The part is an internal gear that drives a robot's aluminium track pulley from within. The buyer needs two a year.

Interfaces, in mm, axial distances from the body wall:

- Pulley seat: 108 bore from 8.2 to a flat shoulder at 20. Five M3 threads in the shoulder, 50.5 from the centre, 72° apart, 8 deep.
- Pinion: 18 teeth, module 1.25, 20° pressure angle, 25 outside diameter, teeth thinned by 0.08 on the pitch circle, from 9 to 21. Its axis is 33.75 from the pulley's.
- A fixed shield's face at 6.5 limits anything that stands out toward the wall. Inside a diameter of 108 that space is free.

Duty: 11.8 N m peak at 75 rpm, in both directions, in grease. The pulley is slid over the pinion from outside, with the mesh out of sight, and must engage without damage. Wear on the teeth should not mean a new pulley.

From the pinion and the centre distance I get 18 + 2 × 33.75 / 1.25 = 72 teeth, a ratio of 4. A separate steel ring can be replaced when it wears, which teeth cut into the aluminium pulley could not.

The ring is 107.85 mm across, so it drops into its seat with 0.15 mm of play. That lets the centre wander by at most 0.075 mm and changes the backlash by about 0.05 mm, against 0.16 mm provided. It is 10 mm wide and lies against the shoulder, which leaves 1.8 mm of the seat for M3 button heads, 1.65 mm high.

Five M3 screws carry the drive: 11.8 / 0.0505 / 5 = 47 N each at peak. Their holes leave 1.7 mm to the rim and 2.2 mm to the tooth roots; an M4's head would overhang the rim.

Hollow 42CrMo4 bar is turned and drilled, its teeth are wire-cut, and it is blackened. For two pieces a year a broach wouldn't pay. A 1 mm chamfer on the wall-side tooth ends leads the pinion in. It can't turn the teeth into line: where tooth meets tooth, the pulley is turned by hand, by 2.5° at most, until it slides on, and never forced.

The model, in FreeCAD:

```python
"""Ring gear. Its face z = 0 looks toward the body wall, 10 mm from it; z points away from the wall."""

import math
import FreeCAD as App
import Part
from FreeCAD import Vector

CLEAR = {3: 3.4, 4: 4.5, 5: 5.5, 6: 6.6}
LEAD_IN = 0.5
SPOKES = 5
SPOKE_START = 22
GEAR_MODULE = 1.25
GEAR_ANGLE = 20
GEAR_BACKLASH = 0.08
RING_TEETH = 72
RING_D = 107.85
RING_BORE = 88
RING_W = 10
RING_BOLT_R = 50.5
TOOTH_LEAD = 1
RING_ROOT_R = GEAR_MODULE * (RING_TEETH / 2 + 1.25)
RING_GAP = math.pi * GEAR_MODULE / 2 + GEAR_BACKLASH


def polar(r, angle):
    return Vector(r * math.cos(math.radians(angle)), r * math.sin(math.radians(angle)), 0)


def flank(teeth, module, angle, thickness, r):
    """Degrees from the middle of an involute tooth to its flank at radius r; thickness is on the pitch circle."""
    pitch_r = teeth * module / 2
    base_r = pitch_r * math.cos(math.radians(angle))
    involute = lambda at: math.tan(a := math.acos(min(1, base_r / at))) - a
    return math.degrees(thickness / 2 / pitch_r + involute(pitch_r) - involute(r))


def toothed(teeth, module, angle, thickness, root_r, tip_r, start=0):
    """An involute wheel's outline, with a tooth at the angle start."""
    radii = (root_r, (root_r + tip_r) / 2, tip_r)
    half = [flank(teeth, module, angle, thickness, r) for r in radii]
    step = 360 / teeth
    edges = []
    for at in (start + k * step for k in range(teeth)):
        rising = [polar(r, at - h) for r, h in zip(radii, half)]
        tip = [polar(tip_r, at + s * half[2]) for s in (-1, 0, 1)]
        falling = [polar(r, at + h) for r, h in zip(reversed(radii), reversed(half))]
        root = [polar(root_r, at + a) for a in (half[0], step / 2, step - half[0])]
        edges += [Part.Arc(*points).toShape() for points in (rising, tip, falling, root)]
    return Part.Face(Part.Wire(edges))


ring = Part.makeCylinder(RING_D / 2, RING_W)
ring = ring.makeChamfer(LEAD_IN, [e for e in ring.Edges if isinstance(e.Curve, Part.Circle)])
gaps = toothed(RING_TEETH, GEAR_MODULE, GEAR_ANGLE, RING_GAP, RING_BORE / 2, RING_ROOT_R)
ring = ring.cut(gaps.extrude(Vector(0, 0, RING_W)))
ring = ring.cut(Part.makeCone(RING_BORE / 2 + TOOTH_LEAD, RING_BORE / 2 - TOOTH_LEAD, 2 * TOOTH_LEAD))  # leads the pinion in
for k in range(SPOKES):
    ring = ring.cut(Part.makeCylinder(CLEAR[3] / 2, RING_W, polar(RING_BOLT_R, SPOKE_START + k * 360 / SPOKES)))

result = ring
Part.show(result)
```
